Fourteen push switches on an instrument's sloping panel need one closed cover that shows the user where to press, also with gloves, and keeps reagent out. Taking the top left switch as datum, twelve stand in three columns 16 mm apart and four rows 13 mm apart. The last two are 52.5 mm below it, at 6.5 and 25.5 mm to its right. Each works through a panel window 11.7 mm high and 14.7 mm wide, or 17.2 mm for the last two. The switch tops lie 0.1 mm below the panel's face, and need 1 N and 0.25 mm of travel. The panel's front edge runs 79 mm below the datum at 12 mm to its right, but only 73 mm below at 10 mm to its left. The panel can be recessed to suit. The shop can't form plastic film under 0.25 mm. Yearly need: 1,500.

One unbroken film covers all fourteen switches, so no liquid gets in between keys. I form it hot from copolyester, which takes an embossed shape well and resists splashes, and then rout the outline. The film is 0.254 mm thick, close to the shop's limit, because a thicker one would make the keys stiffer.

Each key is a flat pillow 9.5 mm high and 12.5 or 15 mm wide, raised 0.3 mm so that a gloved finger finds it. It is 1.1 mm smaller than its window all round. The film bends across the whole window, pillow and all, for so narrow a border would be far too stiff to do it alone. The pillow's underside stands 0.15 mm above the switch, so the film doesn't hold a switch down at rest.

The sheet measures 52 x 72 mm. Its lower edge rises 5 mm toward the left, as the panel's front edge does.

CAD program (CadQuery, mm):

```python
"""Left keypad. The top left switch, the datum, is at x -114, y 72; z is 0 at the panel's face, and the film lies in a recess, flush with it."""

import cadquery as cq

FILM, KEY_RISE, KEY_SLOPE = 0.254, 0.3, 0.4  # 0.010 inch copolyester, the thinnest that forms; with its switch of 1 N, a key takes about 3 N
LEFT_PAD = [(-124, 80, 4), (-72, 80, 4), (-72, 8, 4), (-102, 8, 12), (-124, 13, 4)]
LEFT_KEYS = [(x, y, 12.5) for y in (72, 59, 46, 33) for x in (-114, -98, -82)] + [(x, 19.5, 15) for x in (-107.5, -88.5)]  # x, y, width
KEY_H, KEY_R = 9.5, 2.4


def key_plan(wide, grow):
    return cq.Sketch().rect(wide + 2 * grow, KEY_H + 2 * grow).vertices().fillet(KEY_R + grow)


def key_pillow(x, y, wide, drop):
    top = key_plan(wide, -KEY_SLOPE).moved(cq.Location((0, 0, KEY_RISE)))
    return cq.Workplane("XY", origin=(x, y, -drop)).placeSketch(key_plan(wide, 0), top).loft(ruled=True)


film = cq.Workplane("XY").polyline([p[:2] for p in LEFT_PAD]).close().extrude(-FILM)
for x, y, r in LEFT_PAD:
    film = film.edges("|Z").edges(cq.selectors.NearestToPointSelector((x, y, -FILM / 2))).fillet(r)

for key in LEFT_KEYS:
    film = film.union(key_pillow(*key, 0))
for key in LEFT_KEYS:
    film = film.cut(key_pillow(*key, FILM))

result = film
```
